Two parallel shafts in a dividing head, the hand crank's and the worm's, turn 1:1 through a pair of gears. One part must serve on both shafts.

- Shafts: 48 mm apart, 16 mm in diameter, each with a 5 × 5 × 12 mm key.
- Seats, measured along the shafts from the worm shaft's shoulder: worm shaft 0 to 16 mm, crank shaft 6 to 22 mm. The crank shaft's shoulder is at 22 mm, facing the other one.
- Room for the teeth: 5 to 19 mm along the shafts, inside a 160 mm bore round the crank shaft. Beyond those faces, at most 30 mm across.
- To free the spindle, the worm shaft moves out to 52.5 mm from the crank shaft.
- Torque: 3.5 Nm, at hand speed, in both directions.
- Lost motion between the shafts: at most 0.6°.
- Enclosed and oiled daily.
- 1,200 a year.

The shaft distance and the 1:1 ratio call for a 48 mm pitch circle. Module 1.5 with 32 teeth gives exactly that.

The two seats overlap for only 10 mm, so the teeth are 10 mm wide and sit at one end. A 26 mm hub adds 6 mm, which fills the 16 mm seat and covers the 12 mm key. On each shaft the hub faces the shoulder, so one part fits both. The hub lies well inside the 44.25 mm root circle and leaves the hob a free run-out. It keeps 2.4 mm of steel over the keyway's corners.

The gear is turned, broached and hobbed from C45. Tooth force is 3.5 / 0.024 = 146 N, or 146 × 2.8 / (10 × 1.5) = 27 MPa at the tooth root, so the teeth need no hardening.

Each tooth is 0.1 mm thinner than half the pitch. The pair's play is 0.2 / 24 rad, just under 0.5°. With the worm shaft moved out, the 51 mm outside diameter still clears the housing by 2 mm.

CAD program (FreeCAD, mm):

```python
"""Spur gear.

z = 0 is the toothed end and z = 16 the hub end, which faces the shoulder.
From the worm shaft's shoulder, z = 0 lies at 16 mm on the worm shaft, with z
running back to the shoulder, and at 6 mm on the crank shaft, with z running on.
"""

import FreeCAD as App
import Part
from FreeCAD import Vector
from math import acos, cos, degrees, hypot, pi, radians, sin, tan

EDGE = 0.5
KEY_W = 5
KEY_PROUD = 2.3
BACKLASH = 0.1
SPUR_M = 1.5
SPUR_TEETH = 32
SPUR_W = 10
SPUR_L = 16
SPUR_BORE = 16


def polar(r, angle):
    return Vector(r * cos(radians(angle)), r * sin(radians(angle)), 0)


def bore(d, length):
    """The body of a through bore, chamfered at both ends."""
    r = d / 2
    points = [
        Vector(0, 0, 0),
        Vector(r + EDGE, 0, 0),
        Vector(r, 0, EDGE),
        Vector(r, 0, length - EDGE),
        Vector(r + EDGE, 0, length),
        Vector(0, 0, length),
    ]
    section = Part.Face(Part.makePolygon(points + points[:1]))
    return section.revolve(Vector(0, 0, 0), Vector(0, 0, 1), 360)


def keyway(d, width=KEY_W, proud=KEY_PROUD):
    return Part.makeBox(d / 2 + proud, width, 600, Vector(0, -width / 2, -300))


def teeth(module, count, width):
    """A wheel with 20 degree involute teeth; a tooth lies on +x."""
    r = module * count / 2
    base, root, tip = r / hypot(1, tan(radians(20))), r - 1.25 * module, r + module
    low = max(base, root)

    def involute(radius):
        a = acos(min(base / radius, 1))
        return tan(a) - a

    def flank(radius):
        return degrees((pi * r / count - BACKLASH) / 2 / r + involute(r) - involute(radius))

    def arc(*points):
        return Part.Arc(*points).toShape()

    edges = []
    for k in range(count):
        at = 360 * k / count
        right = [polar(q, at - flank(q)) for q in (low, (low + tip) / 2, tip)]
        left = [polar(q, at + flank(q)) for q in (tip, (low + tip) / 2, low)]
        if low > root:
            edges.append(Part.makeLine(polar(root, at - flank(low)), right[0]))
        edges.append(arc(*right))
        edges.append(arc(right[-1], polar(tip, at), left[0]))
        edges.append(arc(*left))
        if low > root:
            edges.append(Part.makeLine(left[-1], polar(root, at + flank(low))))
        edges.append(arc(*[polar(root, at + a) for a in (flank(low), 180 / count, 360 / count - flank(low))]))
    return Part.Face(Part.Wire(edges)).extrude(Vector(0, 0, width))


gear = teeth(SPUR_M, SPUR_TEETH, SPUR_W)
gear = gear.fuse(Part.makeCylinder(26 / 2, SPUR_L)).removeSplitter()
gear = gear.cut(bore(SPUR_BORE, SPUR_L))
gear = gear.cut(keyway(SPUR_BORE))

result = gear.removeSplitter()
Part.show(result)
```
